Three number rings, up to Ø14.6 mm, show a pipette's volume, and this part houses them and lets the user read them through an open window in the handle. Heights are from its open lower end. It slides into a handle bore that narrows from Ø18.0 mm at 0 to Ø17.5 mm at 28.2 mm, where seven ribs, 1.2 mm wide with crests at 7.2 mm radius, stop it. A washer pushes it up with 20 N. The bore has a slot on one side, 7.4 mm wide at the top, to stop rotation. The window is a quarter turn from the slot, 6 mm wide, and runs from 0.2 to 22.7 mm. The top ring's Ø8.6 mm journal runs through the upper end. Two pinions of 3 mm tip radius turn on a Ø1.5 mm pin, 8.4 mm from the axis on the slot's side. A cover closes the lower end with four barbs, two on the window's side and two opposite, 2.0 mm wide, 4.7 mm either side of the window's centre line, with undersides at 1.2 mm. Wiping brings 70% ethanol. Make 50,000 a year.

The wall has to be a window, a bearing and a length standard at once, which points to clear polycarbonate, moulded in polished plates. Ethanol on a stressed part is the risk, so stress is kept low: 20 N on seven ribs, each touching about 1.2 × 1.4 mm, is 1.7 MPa.

The cup is 28.2 mm tall without its lug. Its outside follows the bore's taper with 0.1 mm of play, and the wall is just over 1 mm. The end wall is 1.7 mm thick, with a Ø8.8 hole for the journal.

On the slot's side the wall is left open so that the pinions reach the rings. A lug above the opening keys the cup in the slot and holds the pin in a blind hole, 2 mm deep. Four windows, 2.4 × 1.4 mm, catch the cover's barbs with 0.2 mm to spare below, so they can snap home.

CAD program (build123d, mm):

```python
"""Counter cup."""

from build123d import *

DRAFT = 0.009  # half a degree a side
PLAY = 0.1
UP = (Align.CENTER, Align.CENTER, Align.MIN)
BORE_R, SLOT_W = 9.26, 4.2  # radius of the counter bore and half width of the pinion slot at the handle's lower face, CUP_H below this part
STOP_H = 28
MODULE = 0.6
RING_TEETH = 20
PINION_TEETH = 8
PINION_X = MODULE * (RING_TEETH + PINION_TEETH) / 2
JOURNAL_R = 4.3
COVER_T, CUP_L, CUP_R, CUP_T, PIN_D, LUG_TIP = 1.8, 28.2, 7.6, 1.7, 1.5, 10.2
RIM_L = 2.3
CATCH_X = 4.7
CATCH_W = 2.4
CATCH_Z = 1
CUP_H = STOP_H + COVER_T
MOUTH_R = CUP_R + DRAFT * (CUP_L - CUP_T)
COUNTER_TOP = CUP_H + CUP_L
PIN_HOLE = PIN_D + 0.05
PIN_SOCKET = 2


def turned(*points):
    """A solid of revolution about z, from (radius, height) points; a third number rounds that corner."""
    half = Face(Wire.make_polygon([(r, 0, z) for r, z, *_ in points]))
    for r, z, corner in (point for point in points if len(point) == 3):
        half = half.fillet_2d(corner, half.vertices().sort_by_distance((r, 0, z))[:1])
    return Solid.revolve(half, 360, Axis.Z)


def bore_r(h):
    return BORE_R - DRAFT * h


def slot_w(h):
    return SLOT_W - DRAFT * h


def pin_lug(h, thickness):
    """The lug of the cup or the cover that holds the pinion pin and keys the counter in the handle's slot."""
    with BuildPart() as lug:
        with Locations((CUP_R - 1, 0)):
            Box(LUG_TIP - CUP_R + 1, 2 * slot_w(h) - 2 * PLAY, thickness, align=(Align.MIN, Align.CENTER, Align.MIN))
    return lug.part


def cup_opening():
    """The gap in the cup's wall through which the pinions reach the rings."""
    ceiling, gap = CUP_L - CUP_T, 2 * slot_w(COUNTER_TOP) - 2 * PLAY
    with BuildPart() as room:
        for z, less in ((0, 0), (ceiling, DRAFT * ceiling)):
            with BuildSketch(Plane.XY.offset(z)):
                Rectangle(LUG_TIP + 0.5 - less, gap + 2 * (DRAFT * ceiling - less), align=(Align.MIN, Align.CENTER))
        loft(ruled=True)
    return room.part


def catch_windows(play=0.0, reach=4):
    with BuildPart() as room:
        with BuildSketch(Plane.XZ.offset(CATCH_X)), Locations((-CATCH_X, CATCH_Z), (CATCH_X, CATCH_Z)):
            Rectangle(CATCH_W - 2 * play, RIM_L - CATCH_Z + PLAY, align=(Align.CENTER, Align.MIN))
        extrude(amount=reach)
        mirror(about=Plane.XZ)
    return room.part


ceiling = CUP_L - CUP_T
with BuildPart() as cup:
    add(turned((MOUTH_R, 0), (bore_r(CUP_H) - PLAY, 0), (bore_r(COUNTER_TOP) - PLAY, CUP_L), (JOURNAL_R + PLAY, CUP_L),
               (JOURNAL_R + PLAY, ceiling), (CUP_R, ceiling)))
    add([cup_opening(), catch_windows()], mode=Mode.SUBTRACT)
    with Locations((0, 0, ceiling)):
        add(pin_lug(COUNTER_TOP, PIN_SOCKET + 0.9))
    with Locations((PINION_X, 0, ceiling)):
        Cylinder(PIN_HOLE / 2, PIN_SOCKET, align=UP, mode=Mode.SUBTRACT)

result = cup.part
```
